Design the removable deck of a robot vehicle. It keeps rain out of the tub and carries a camera head. Origin: middle of the tub; x lengthwise, y across.

- It rests on foam, squeezed to 2 mm, over a frame 546 x 286 mm whose opening is 510 x 256.
- The frame has M4 threads at x ±92 and ±225 with y ±135.5, and at x ±261 with y ±35 and ±105.
- An arm pedestal with a 126 mm flange stands at x -13, on a beam 144 mm wide that crosses the frame's opening. The beam is flush with the frame and lies under the same foam. The deck must come off while the arm stays on.
- A 20 mm post stands beside the tub at (88, -165) and rises above the deck. It can be drawn out upward.
- A flush hatch covers x 85 to 235, y ±83. It lies on a ledge 8 mm deep, which is glued under the deck and reaches 4 mm beyond the hatch all round.
- Camera head, 2 kg: M4 screws from above at x -160 and -130, y ±33; M3 at x -112.5, y ±35.5. Its leads need a 20 mm hole at x -168.
- M8 antenna feet at (245, -117) and (229, 117).
- A hand may lean on it with 150 N.
- 12 a year.

With the arm left standing, a closed hole round the pedestal would trap the deck. I open it into a slot 127 mm wide that runs out through the long edge at y 142. With the post drawn, the lid is lifted until the hatch's ledge clears the frame, and slides off toward -y; a separate filler closes the slot over the beam. There is 0.5 mm of gap round the flange.

The lid is a 534 x 284 mm plate of 6061-T6, 4 mm thick, laser-cut as a blank and milled on both sides. The thickness gives the camera's M4 screws 4 mm of thread and takes countersunk heads flush. Four pockets in the underside go down to 2 mm to save weight. They stay clear of the camera's strip, the screws and the antennas.

The worst place for a hand is the inner edge of a front pocket, 83 mm from the frame's opening. There 150 N bends the 2 mm sheet with 150 x 83 x 173 / 256 = 8,414 Nmm. Over its 160 mm width that is 79 MPa, well within the alloy.

The outer top edge is rounded to 2 mm, and the openings have a 0.3 mm break for hands.

The part in CadQuery (millimetres):

```python
"""Deck lid."""

import cadquery as cq

CLEARANCE = {2.5: 2.9, 3: 3.4, 4: 4.5, 5: 5.5, 6: 6.6}
EDGE_BREAK = 0.3  # milled on the open edges of pieces that are too long for the tumbler
TURRET_X = -13
CAMERA_X = -180
LID_T = 4
OPENING_X = 255
OPENING_Y = 128
LID_X = 267
LID_Y = 142
BEAM_HALF = 72
HATCH_X = (85, 235)
HATCH_Y = 83
SEAM = 0.5
ANTENNAS = {"Command antenna": (245, -117, 233, 14), "Video antenna": (229, 117, 161, 12)}  # x, y, height, foot
FLANGE_D = 126

LID_SCREWS = [(x, y * 135.5) for x in (-225, -92, 92, 225) for y in (-1, 1)] + [(x * 261, y) for x in (-1, 1) for y in (-105, -35, 35, 105)]
DECK_HOLE = (12, 20)
CAMERA_BOLTS, CORNER_BOLTS = [(x, y * 33) for x in (20, 50) for y in (-1, 1)], [(67.5, y * 35.5) for y in (-1, 1)]


def rounded_block(x0, x1, y0, y1, height, r):
    return (
        cq.Workplane("XY")
        .center((x0 + x1) / 2, (y0 + y1) / 2)
        .rect(x1 - x0, y1 - y0)
        .extrude(height)
        .edges("|Z")
        .fillet(r)
    )


def make_deck_lid():
    """With the post drawn, it slides off sideways while the arm stays on."""
    r = FLANGE_D / 2 + SEAM
    slot = (
        cq.Workplane("XY")
        .center(TURRET_X, LID_Y)
        .slot2D(2 * LID_Y + 2 * r, 2 * r, 90)
        .extrude(LID_T)
    )
    lid = (
        cq.Workplane("XY")
        .box(2 * LID_X, 2 * LID_Y, LID_T, centered=(True, True, False))
        .cut(slot)
        .edges("|Z and (>Y or <Y)")
        .fillet(4)
        .faces(">Z")
        .edges()
        .fillet(2)
    )

    hatch = rounded_block(HATCH_X[0] - SEAM, HATCH_X[1] + SEAM, -HATCH_Y - SEAM, HATCH_Y + SEAM, LID_T, 8 + SEAM)
    deck_hole = cq.Workplane("XY").center(CAMERA_X + DECK_HOLE[0], 0).circle(DECK_HOLE[1] / 2).extrude(LID_T)
    lid = lid.cut(hatch).cut(deck_hole)
    openings = lid.faces(">Z").val().innerWires()
    lid = lid.newObject(openings).edges().chamfer(EDGE_BREAK)

    for x0, x1, y0 in ((HATCH_X[0] - 15, 215, HATCH_Y + 9), (5 - OPENING_X, TURRET_X - BEAM_HALF - 5, 45)):
        pocket = rounded_block(x0, x1, y0, OPENING_Y - 5, 2, 8)
        lid = lid.cut(pocket).cut(pocket.mirror("XZ"))

    return (
        lid.faces(">Z")
        .workplane(origin=(0, 0, LID_T))
        .pushPoints(LID_SCREWS)
        .cskHole(CLEARANCE[4], 2.24 * 4, 90)
        .faces(">Z")
        .workplane(origin=(CAMERA_X, 0, LID_T))
        .pushPoints(CAMERA_BOLTS)
        .hole(4)
        .faces(">Z")
        .workplane(origin=(CAMERA_X, 0, LID_T))
        .pushPoints(CORNER_BOLTS)
        .hole(3)
        .faces(">Z")
        .workplane(origin=(0, 0, LID_T))
        .pushPoints([a[:2] for a in ANTENNAS.values()])
        .hole(8.2)
    )


result = make_deck_lid()
```
